- One sheet of the stator core in a small single-phase fan motor; the stack is 8 mm high. 100,000 motors a year.
- Outside it turns a four-pole ring magnet, bore 31 mm, at 4,000 rpm. It must be clear by at least 0.3 mm.
- Inside, the stack is glued on a tube of 10 mm outside diameter.
- Four coils, one per pole: each fills 2.7 mm beside its tooth, from 7.6 to 11.2 mm radius, over a 0.7 mm plastic liner. The wire is wound in place.
- The rotor must never park at dead centre, where the motor cannot start.
- The sheets must hold together before gluing.
- The plastic liners must fit the stack one side up only.

Four poles at 4,000 rpm cycle the flux at 133 Hz, so the core is thin sheet: 0.5 mm M400-50A electrical steel from a progressive die.

- **Teeth:** 4 mm wide. The yoke ring behind them is 1.8 mm, because each side carries half a tooth's flux.
- **Pole faces:** arcs of 14.8 mm radius, centred 0.5 mm off the axis. The gap to the magnet narrows from 1.0 to 0.4 mm along each face, and the rotor parks toward the narrow end.
- **Slots:** 2.4 mm openings let the winding wire in; 1 mm corner radii suit the liners.
- **Interlock:** four dimples, 1.2 mm across and 0.25 high, press into 1.18 mm hollows in the next sheet.
- **Orientation:** a 0.6 mm radius notch behind each pole's thicker horn takes a rib of the liner. Turned over, the notches no longer match.
- **Bore:** 10.04 mm, which leaves a film of glue on the tube.

CAD program (FreeCAD, mm):

```python
"""Lamination."""

import math
import FreeCAD as App
import Part
from FreeCAD import Vector

TUBE_D = 10
GLUE_GAP = 0.04
SHEET_T = 0.5
STATOR_R, TIP_R, TIP_SKEW, YOKE_R, TOOTH_W, SLOT_W = 14.8, 13.2, 0.5, 6.8, 4, 2.4
DIMPLE_D, DIMPLE_H, DIMPLE_PRESS = 1.2, 0.25, 0.02  # half-shears that interlock the sheets
NOTCH_R, NOTCH_ANGLE = 0.6, 28  # a notch behind each pole's thick horn takes a rib of the liners, so the stack fits one side up only
PIN_R = 13.1


def polar(shape, start=0):
    """Four copies of a shape around the Z axis."""
    return [shape.rotated(Vector(0, 0, 0), Vector(0, 0, 1), start + angle) for angle in (0, 90, 180, 270)]


def upright_edges(shape):
    """The edges that run through the thickness of a sheet."""
    return [edge for edge in shape.Edges if edge.BoundBox.ZLength > SHEET_T / 2]


def slots(liner=0):
    """The four winding slots of the stator, less a liner."""
    tooth_w = TOOTH_W + 2 * liner
    length = 3 * STATOR_R
    plan = Part.makeCylinder(TIP_R - liner, SHEET_T).cut(Part.makeCylinder(YOKE_R + liner, SHEET_T))
    plan = plan.cut(Part.makeBox(length, tooth_w, SHEET_T, Vector(-length / 2, -tooth_w / 2, 0)))
    plan = plan.cut(Part.makeBox(tooth_w, length, SHEET_T, Vector(-tooth_w / 2, -length / 2, 0)))
    plan = plan.makeFillet(1 - liner, upright_edges(plan))
    mouth = Part.makeBox(6, SLOT_W, SHEET_T, Vector(STATOR_R - 1 - 3, -SLOT_W / 2, 0))
    plan = plan.fuse(polar(mouth, 45))
    if liner < NOTCH_R:
        notch = Part.makeCylinder(NOTCH_R - liner, SHEET_T, Vector(-TIP_R, 0, 0))
        plan = plan.fuse(polar(notch, NOTCH_ANGLE))
    return plan


def is_horn_corner(edge):
    """Whether an upright edge is a corner of a slot's mouth or of a notch."""
    c = edge.CenterOfMass
    r = math.hypot(c.x, c.y)
    return min(abs(c.x), abs(c.y)) > TOOTH_W and (abs(r - TIP_R) < 0.1 or r > STATOR_R - TIP_SKEW)


# the gap narrows from 1 to 0.4 along the tip, so the rotor parks 7 degrees past dead centre
quadrant = Part.makeBox(STATOR_R + 1, STATOR_R + 1, SHEET_T).rotated(Vector(0, 0, 0), Vector(0, 0, 1), 135)
pole = Part.makeCylinder(STATOR_R, SHEET_T, Vector(0, -TIP_SKEW, 0)).common(quadrant)

poles = polar(pole)
lamination = poles[0].multiFuse(poles[1:]).removeSplitter()
lamination = lamination.cut(slots())
lamination = lamination.makeFillet(0.3, [edge for edge in upright_edges(lamination) if is_horn_corner(edge)])
lamination = lamination.cut(Part.makeCylinder((TUBE_D + GLUE_GAP) / 2, SHEET_T))

dimples = polar(Part.makeCylinder((DIMPLE_D - DIMPLE_PRESS) / 2, DIMPLE_H, Vector(PIN_R, 0, 0)))
bumps = polar(Part.makeCylinder(DIMPLE_D / 2, DIMPLE_H, Vector(PIN_R, 0, SHEET_T)))
lamination = lamination.cut(dimples).fuse(bumps)

result = lamination
Part.show(result)
```
